Design the upright member between the glass and the latch edge of a steel cabinet door. It closes the door's inner frame and lets the handle's shaft through.

Sideways distances are from the window's centre, heights from mid-door, depths from the outer face:
- Horizontal rails end it at heights of ±187 mm.
- The glass ends at 205 mm and needs 2 mm of room; the door's edge lip begins at 289 mm.
- The door's skin is 1 mm thick.
- A glass retainer lies at depth 22 mm on M4 screws at 215 mm, heights −150, 0 and 150 mm.
- Handle axis: 252 mm, mid-height. Its 27 mm hexagon nut lies at depth 4 to 7 mm and is tightened from inside with a socket of up to 40 mm diameter. A latch arm turns from depth 24 mm on.
- The handle's backing plate, 68 x 110 mm, lies on the skin around the axis.

2,400 a year; wiped with isopropanol.

I span the space with a U channel that stands on the door's skin. It is 81.85 mm wide, from 207 mm to just short of the lip, and 374 mm long to meet both rails. Its legs pass outside the handle's backing plate with almost 2 mm to spare. The face lies at 22 mm for the retainer, and so stays 2 mm clear of the latch arm.

The handle's nut sits inside the channel, so the face has a 45 mm hole on the handle's axis. A 40 mm socket passes through it, and 14 mm of face remains on the lip side.

The sheet is 1 mm 304, which welds to the door. That is too thin for an M4 thread, so three drawn collars deepen it to 2.1 mm. Hole and collars are made on the turret in the flat, sheared strip, then two bends finish it.

The part in build123d (millimetres):

```python
"""Latch stile."""

from build123d import *

SKIN = 1
CORNER_GAP = 0.15
DOOR_W = 574
LIP = 18
WINDOW_X = 267
PANE_W = 410
PANE_H = 370
PANE_ROOM = 2
COLLAR_H = 1.1
LINER_Z, LINER_IN = 22, LIP + CORNER_GAP
RETAINER_W = 18
RETAINER_PITCH = 150
LATCH_X, LATCH_HOLE = 519, 45
UP = (Align.CENTER, Align.CENTER, Align.MIN)
CUT = Mode.SUBTRACT


def folded(corners, t, length, plane, radii=None):
    """A bent strip, centred on the plane. The sheet lies left of the corners; inside radii are t unless given."""
    right = [Vector(c) for c in corners]
    normals = [Vector(a.Y - b.Y, b.X - a.X).normalized() for a, b in zip(right, right[1:])]
    left = [p + (m + n) * t / (1 + m.dot(n)) for p, m, n in zip(right, normals[:1] + normals, normals + normals[-1:])]
    with BuildPart() as strip:
        with BuildSketch(plane.offset(-length / 2)) as section:
            Polygon(*right, *left[::-1], align=None)
            for k, r in enumerate(radii or [t] * (len(right) - 2), 1):
                inner, outer = (left, right) if normals[k - 1].cross(normals[k]).Z > 0 else (right, left)
                fillet(section.vertices().sort_by_distance(inner[k])[0], r)
                fillet(section.vertices().sort_by_distance(outer[k])[0], r + t)
        extrude(amount=length, dir=plane.z_dir)
    return strip.part


def holes(d, *places, depth=12):
    with Locations(*places):
        Cylinder(d / 2, depth, mode=CUT)


def rod(d, z0, z1, mode=Mode.ADD):
    with Locations((0, 0, min(z0, z1))):
        Cylinder(d / 2, abs(z1 - z0), align=UP, mode=mode)


RETAINER_SCREWS = [(k * RETAINER_PITCH, RETAINER_W / 2 + SKIN) for k in (-1, 0, 1)]
COLLARS = [(x, y - PANE_ROOM) for x, y in RETAINER_SCREWS]
LINER_X, LINER_Y = PANE_W / 2 + PANE_ROOM, PANE_H / 2 + PANE_ROOM
LATCH_Y = LATCH_X - WINDOW_X - LINER_X


def liner(outer_leg, length, shift=0.0):
    """A channel of the door's inner frame, with its edge toward the pane on y = 0."""
    with BuildPart() as channel:
        add(folded([*outer_leg, (outer_leg[-1][0], LINER_Z), (0, LINER_Z), (0, SKIN)], SKIN, length, Plane.YZ.offset(shift)))
        with Locations(*COLLARS):
            rod(4 + SKIN, LINER_Z - SKIN - COLLAR_H, LINER_Z)
            Hole(2)
    return channel.part


with BuildPart() as stile:
    add(liner([(DOOR_W - LINER_IN - WINDOW_X - LINER_X, SKIN)], 2 * LINER_Y))
    holes(LATCH_HOLE, (0, LATCH_Y, LINER_Z))

result = stile.part
```
